- The lower body shell of a turf robot. It joins the chassis lid to the upper shells and carries about 6 kg of shells, receiver and batteries.
- Datum: x from the centre plane, y from the drive axle, z from the floor.
- Stands on a steel lid at z = 161, on M4 nuts at (±122, −68), (±86, 96), (±24, 492).
- Upper shells meet it at z = 235, with 4.2 mm tapping screws: the cover's at (±199, 150), (±160, 398), the hood's at (±118, −106), (±112, 87).
- Their edge runs through (±219, 142), (±188, 376), (±138, 488), (±112, 511).
- Wheels: inner faces at x = ±169, radius 108 about z = 108.
- A jug well of 334 x 164 mm, centred on y = 202, passes through, as do the battery leads at the drive end.
- The pump stands on the lid at (50, 410), up to z = 226. Its valves at (−76, 318) and (−76, 395) rise through to z = 253, and 10 mm hoses as far out as (−121, 434).
- The battery panel closes the drive end from y = −118 to −97. The lower edge of its chin runs through x = ±86 at z = 197 and x = ±134 at z = 224; its wall is 3.5 mm. Its two battery bays, 79 mm across about x = ±71.5, z = 260, reach back to y = 24 and dip through the shell's top to z = 220.5.
- Two 10 mm ribs rise through it at x = −140 to −115, y = −14 and 56, with a 4 mm lead on the second's +y side.
- Sun, hosing, 5 to 45 °C; 2,000 a year.

ASA keeps its colour in the sun. The shell is one moulding with 3.5 mm walls, 68 mm high with 3 degrees of draft, and parts at its hem.

It stands in six cups whose 3 mm floors rest on the lid. ASA grows more than steel: 396 mm × 83 µm/m K × 40 K = 1.3 mm between the screws at y = 96 and 492. So the middle pair has 7 mm round holes that locate the shell, and the end pairs have slots 10.4 mm long. With 6 mm sleeves round the screws, the slots give 2.2 mm either way, of which the sleeves' 12 mm flanges leave 2.0 mm in the 16 mm cups.

The sides stay inboard of the wheels, then flare out beyond them. An arch clears the tyres there.

The top has two large openings, for the battery bays with their leads and for jug and pump, plus slots for the ribs. Eight bosses under it take the upper shells' screws; six are 14 mm long. A bed at the drive end takes the battery panel's chin. The two bosses at (±118, −106) stand over the chin's sloping wall, and at 14 mm would reach 0.1 mm into it. So they are 13 mm long, which clears it by 0.9 mm. Their pilot holes are 1 mm shorter too, which keeps 2 mm of floor under them.

The part in CadQuery (millimetres):

```python
"""Skirt."""

import math
import cadquery as cq

WALL = 3.5  # large shells
THIN = 2.5  # small mouldings
SHELL_DRAFT = 3
PILOT = 3.3
BOSS_D = 8.6
BOSS_H = 14
FRONT_BOSS_H = 13  # the two front bosses end clear of the sloping wall of the panel's chin
CUP_D, CUP_FLOOR, CUP_HOLE, CUP_SLOT = 16, 3, 7, 10.4  # cups that the skirt stands on; those at its ends are slotted along y
RIM_Z = 156
GASKET_T = 2
LID_Z = RIM_Z + GASKET_T
LID_T = 3
LID_TOP = LID_Z + LID_T
HEM_Z, SEAM_Z, TOP_Z = 167, 235, 336
CHEEK_TIP, WAIST_END = (219, 142), (159, 80)
BOW = [(188, 376), (138, 488), (112, 511)]
SKIRT_PLAN = [(123, -115), (161, -69), WAIST_END, CHEEK_TIP, *BOW]
ARCH = [(46, HEM_Z - 2), (58, 198), (95, 199), (122, HEM_Z - 2)]
SKIRT_CUPS = [(122, -68), (86, 96), (24, 492)]
SKIRT_OPENINGS = [[(110, -130), (110, 66)], [(169, 114), (169, 290), (140, 330), (128, 455), (105, 480)]]  # for battery bays and their leads, and for jug and pump
COVER_SCREWS = [(199, 150), (160, 398)]
PANEL_Y = -118
HOOD_SEAM_Y = -97
CHIN = [(86, 197), (134, 224)]  # lower corners of the panel
HOOD_LUGS = [(118, -106), (112, 87)]
RIB_YS = (-14, 56)
RIB_T = 10
RIB_HEEL = -140
RIB_KNEE = -115
LEAD_ROOM = 6


def tan(degrees):
    return math.tan(math.radians(degrees))


def both(half):
    """The points of the right half, and their mirror images on the left."""
    return [*half, *[(-x, *rest) for x, *rest in reversed(half)]]


def rectangle(x0, x1, y0, y1):
    return [(x0, y0), (x1, y0), (x1, y1), (x0, y1)]


def figure(points, inset=0, radius=0):
    """A closed outline, drawn in by inset and rounded at its corners."""
    outline = cq.Wire.makePolygon([cq.Vector(x, y, 0) for x, y in points], close=True)
    if inset:
        outline = outline.offset2D(-inset, "intersection")[0]
    if radius:
        face = cq.Face.makeFromWires(outline)
        outline = face.fillet2D(radius, face.Vertices()).outerWire()
    return outline


def drafted(outline, z0, z1, angle, at=None):
    """The outline drawn from z0 to z1; true to size at height `at`, it narrows upward by angle."""
    if at is not None and at != z0:
        outline = outline.offset2D((at - z0) * tan(angle))[0]
    return cq.Workplane(obj=outline.moved(cq.Location((0, 0, z0)))).toPending().extrude(z1 - z0, taper=angle)


def peg(at, d, h, angle=0.5):
    """A drafted boss or core pin along z: d across at its foot, narrowing toward height h (widening, if angle is negative)."""
    return cq.Solid.makeCone(d / 2, d / 2 - abs(h) * tan(angle), abs(h), cq.Vector(*at), cq.Vector(0, 0, math.copysign(1, h)))


def skirt_body(inset=0):
    outline = figure(both(SKIRT_PLAN), inset, 12 - inset)
    body = drafted(outline, HEM_Z - inset, SEAM_Z - inset, SHELL_DRAFT, at=SEAM_Z)
    return body.faces(">Z").edges().fillet(max(3 - inset, 1))


def chin_body(inset=0):
    """The room that the battery panel's chin takes: all above its bottom edge and its two lower corners."""
    (x0, z0), (x1, z1) = CHIN
    outline = figure(both([(x0, z0), (2 * x1 - x0, 2 * z1 - z0), (2 * x1 - x0, 2 * TOP_Z)]), inset, 12 - inset)
    return drafted(outline, -HOOD_SEAM_Y - 10, -PANEL_Y + 10, 1, at=-PANEL_Y).rotate((0, 0, 0), (1, 0, 0), 90)


BOSSES = [(both([*COVER_SCREWS, HOOD_LUGS[1]]), BOSS_H), (both(HOOD_LUGS[:1]), FRONT_BOSS_H)]  # places and height


def arch_body():
    return (
        cq.Workplane("YZ")
        .polyline([(ARCH[0][0] - 4, HEM_Z - 12), *ARCH[1:3], (ARCH[3][0] + 8, HEM_Z - 12)])
        .close()
        .extrude(300, both=True)
        .edges("|X")
        .fillet(5)
    )


def panel_bed():
    """Where the battery panel's chin lies in the skirt."""
    low, high = HEM_Z, SEAM_Z + 10
    back = [(HOOD_SEAM_Y + 0.2 + (z - SEAM_Z) * tan(1), z) for z in (low, high)]
    front = (
        cq.Workplane("YZ")
        .polyline([(PANEL_Y - 30, low), *back, (PANEL_Y - 30, high)])
        .close()
        .extrude(300, both=True)
    )
    return chin_body(-0.4).intersect(front)


def skirt_wells():
    """What opens to the skirt's top: the screw wells and the pilot holes for cover and hood."""
    return [*[peg((x, y, LID_TOP + CUP_FLOOR), CUP_D, SEAM_Z - LID_TOP, -0.5) for x, y in both(SKIRT_CUPS)],
            *[peg((x, y, SEAM_Z + 1), PILOT, 1 - h, 0.001) for points, h in BOSSES for x, y in points]]


skirt = skirt_body().cut(skirt_body(WALL)).cut(arch_body())
for half in SKIRT_OPENINGS:
    skirt = skirt.cut(drafted(figure(both(half), 0, 10), SEAM_Z - WALL - 1, SEAM_Z + 1, -3, at=SEAM_Z))
skirt = skirt.cut(panel_bed())

# tongues under the hood's front lugs; they end short of the wall below them
within = drafted(figure(both(SKIRT_PLAN), WALL + 0.9, 8), SEAM_Z - WALL, SEAM_Z, 3)
for x, y in both(HOOD_LUGS[:1]):
    tongue = drafted(figure(rectangle(x - 7, x + 7, y - 6, y + 14), 0, 3), SEAM_Z - WALL, SEAM_Z, 3)
    skirt = skirt.union(tongue.intersect(within))

for x, y in both(SKIRT_CUPS):
    skirt = skirt.union(peg((x, y, LID_TOP), CUP_D + 2 * THIN, SEAM_Z - LID_TOP - 1, -0.5))
cup_floor = cq.Workplane("XY", origin=(0, 0, LID_TOP))
skirt = skirt.cut(cup_floor.pushPoints(both(SKIRT_CUPS[::2])).slot2D(CUP_SLOT, CUP_HOLE, 90).extrude(CUP_FLOOR))
skirt = skirt.cut(cup_floor.pushPoints(both(SKIRT_CUPS[1:2])).circle(CUP_HOLE / 2).extrude(CUP_FLOOR))

for points, h in BOSSES:
    for x, y in points:
        skirt = skirt.union(peg((x, y, SEAM_Z), BOSS_D, -h))
for well in skirt_wells():
    skirt = skirt.cut(well)

for y, more in zip(RIB_YS, (1.2, LEAD_ROOM + 4)):  # slots for the two ribs and the lead beside the second
    slot = figure(rectangle(RIB_HEEL - 2, RIB_KNEE + 20, y - RIB_T / 2 - 1.2, y + RIB_T / 2 + more), 0, 2)
    skirt = skirt.cut(drafted(slot, SEAM_Z - WALL - 1, SEAM_Z + 1, -3, at=SEAM_Z))

result = skirt
```
